Inside a right-angle gearbox this shaft takes 10.6 Nm at 3,000 rpm, both ways, from a bevel gear to a floating sun gear; distances run along it from the point where the input axis crosses. The bevel (12 mm bore, 12.5 to 23 mm, 4 x 4 x 8 mm key) is clamped by an M10 x 1 nut, 5 mm thick, against a 17 x 35 x 14 mm bearing at 23 to 37 mm, and a bearing of 7 mm bore sits from 17 to 24 mm on the far side of the crossing. The sun has 18 teeth of module 0.6 at 20°, 12 mm over the tips, ending at 31 mm with a pip to 30.2 mm; a carrier turns from 40.5 mm on, and we build 1,500 a year.

The sun must be driven yet free to shift sideways, so this end becomes a toothed socket that fits the sun's own teeth with 0.015 mm of backlash. At 10.6 Nm the 18 teeth share 10,600/5.4 = 1,960 N, about 110 N each, so 4 mm of tooth length, with a 0.5 mm chamfer at the mouth, is enough. Behind them a 12.8 mm relief, 5 mm long, lets the broach run out and takes its chips. It leaves 2.1 mm of wall under the bearing.

I turn it from 42CrMo4, nitride the socket and grind the seats: 12.02 mm for the bevel, 17.01 for the main bearing, 7.005 for the tail. A 21 mm collar at 37 mm is the shoulder that the nut pulls everything against. The bevel's seat starts 2 mm behind the gear's front, so the nut bears on the gear and not on the shaft, and the thread ends in an 8.5 mm relief. The keyway is cut from 3.5 mm out to 7 mm from the axis: the seat's radius is 6.01 mm, so a cut that stopped at the bore's nominal 6 mm would leave a skin 0.01 mm thick and 0.7 mm wide across the slot, where the key must enter.

The part in CadQuery (millimetres):

```python
"""Intermediate shaft."""

from math import acos, cos, degrees, pi, radians, sin, tan
import cadquery as cq

APEX = 81  # from the output flange's face to where the two axes meet, which is z = 0 here; CAGE_FLOOR and SUN_MID count from that face too
EDGE = 0.5
PRESS = 0.02
GRIP = 0.01  # a bearing on its k5 journal or in its N6 bore
BEVEL_BEARING = (17, 35, 14)  # 3003, double row; it takes the driven bevel's thrust both ways, and its two tight seats close its C3 clearance to 0.01 of end play at most
TAIL_BEARING = (7, 22, 7)  # 627
MODULE, PRESSURE_ANGLE = 0.6, 20
SUN_TEETH = 18
CAGE_FLOOR = 23
SUN_L = 26
SUN_END_PLAY = 0.4
PIP_H = 0.8
SUN_MID = CAGE_FLOOR + SUN_END_PLAY / 2 + PIP_H + SUN_L / 2
SOCKET_BORE, SOCKET_ROOT, SOCKET_BACKLASH = 10.3, 12.3, 0.015
SOCKET_RELIEF_D, SOCKET_RELIEF_W = 12.8, 5  # the broach runs out in it, and leaves its chips there
SOCKET_FLOOR = APEX - (2 * SUN_MID - CAGE_FLOOR)
BEVEL_BORE = 12
BEVEL_FRONT = 12.5
BEVEL_BACK = 23
SHAFT_COLLAR_D = 21
CAP_T = 1.5
NOSE_START, NOSE_END = BEVEL_FRONT + CAP_T + 0.5, BEVEL_BACK + 0.5  # 2 behind the gear's front, 0.5 past its back; CAP_T comes from the other bevel's shaft, which has a cap in place of the nut
KEY_W = 4
KEY_L = 8
KEY_IN_SHAFT = 2.5
KEY_AT = (NOSE_START + NOSE_END) / 2
BEVEL_BEARING_END = BEVEL_BACK + BEVEL_BEARING[2]
NUT_THREAD = 10
THREAD_END = 5.5
RELIEF_D, RELIEF_W = 8.5, 1.5
TAIL_D, TAIL_JOURNAL, TAIL_START = 8.8, TAIL_BEARING[0] + GRIP / 2, -17  # k5 is less on so small a seat
TAIL_END = TAIL_START - TAIL_BEARING[2]
THREAD_LEAD = (NUT_THREAD - TAIL_D) / 2
SEAT_END = BEVEL_BEARING_END + 2


def keyway(shaft_d, at, length, width, depth):
    """A closed keyway on the +x side of a shaft."""
    plane = cq.Plane(origin=(shaft_d / 2 - depth, 0, at), xDir=(0, 0, 1), normal=(1, 0, 0))
    return cq.Workplane(plane).slot2D(length, width).extrude(depth + 1)  # runs out past the seat, which is PRESS over shaft_d


def tooth(teeth, root, tip, backlash=0):
    """Five points up each involute flank of the tooth on +x, as (radius, degrees)."""
    base = MODULE * teeth / 2 * cos(radians(PRESSURE_ANGLE))
    involute = lambda r: tan(acos(min(base / r, 1))) - acos(min(base / r, 1))
    half = (pi / 2 - backlash / MODULE) / teeth + involute(MODULE * teeth / 2)
    start = max(base, root + 0.1)
    radii = [root] + [start + (tip - start) * k / 4 for k in range(5)]
    return [(r, degrees(half - involute(r))) for r in radii]


def polar(r, angle):
    return r * cos(radians(angle)), r * sin(radians(angle))


def spur_outline(z, teeth, flank):
    """The closed outline of all the teeth, at a height."""
    (root, root_half), tip = flank[0], flank[-1][0]
    outline = cq.Workplane("XY", origin=(0, 0, z)).moveTo(*polar(root, -root_half))
    for k in range(teeth):
        turn = 360 * k / teeth
        rise, fall = ([polar(r, turn + side * half) for r, half in flank] for side in (-1, 1))
        fall.reverse()
        outline = (
            outline.lineTo(*rise[1])
            .spline(rise[2:], includeCurrent=True)
            .threePointArc(polar(tip, turn), fall[0])
            .spline(fall[1:-1], includeCurrent=True)
            .lineTo(*fall[-1])
            .threePointArc(polar(root, turn + 180 / teeth), polar(root, turn + 360 / teeth - root_half))
        )
    return outline.close()


SOCKET_GAPS = spur_outline(SOCKET_FLOOR, SUN_TEETH, tooth(SUN_TEETH, SOCKET_BORE / 2, SOCKET_ROOT / 2, -SOCKET_BACKLASH))

nose, journal = BEVEL_BORE + PRESS, BEVEL_BEARING[0] + GRIP
profile = [
    (0, TAIL_END),
    (TAIL_JOURNAL / 2 - EDGE, TAIL_END),
    (TAIL_JOURNAL / 2, TAIL_END + EDGE),
    (TAIL_JOURNAL / 2, TAIL_START),
    (TAIL_D / 2, TAIL_START),
    (TAIL_D / 2, THREAD_END),
    (NUT_THREAD / 2, THREAD_END + THREAD_LEAD),
    (NUT_THREAD / 2, NOSE_START - RELIEF_W),
    (RELIEF_D / 2, NOSE_START - RELIEF_W),
    (RELIEF_D / 2, NOSE_START),
    (nose / 2 - EDGE, NOSE_START),
    (nose / 2, NOSE_START + EDGE),
    (nose / 2, NOSE_END),
    (journal / 2 - EDGE, NOSE_END),
    (journal / 2, NOSE_END + EDGE),
    (journal / 2, BEVEL_BEARING_END),
    (SHAFT_COLLAR_D / 2, BEVEL_BEARING_END),
    (SHAFT_COLLAR_D / 2, SEAT_END),
    (0, SEAT_END),
]
mouth = SOCKET_BORE / 2 + EDGE

shaft = (
    cq.Workplane("XZ")
    .polyline(profile)
    .close()
    .revolve(360, (0, 0, 0), (0, 1, 0))
    .cut(keyway(BEVEL_BORE, KEY_AT, KEY_L, KEY_W, KEY_IN_SHAFT))
    .cut(cq.Workplane("XY", origin=(0, 0, SOCKET_FLOOR)).circle(SOCKET_RELIEF_D / 2).extrude(SOCKET_RELIEF_W))
    .cut(SOCKET_GAPS.extrude(SEAT_END - SOCKET_FLOOR))
    .cut(cq.Workplane(obj=cq.Solid.makeCone(0, mouth, mouth, cq.Vector(0, 0, SEAT_END - mouth))))
)

result = shaft
```
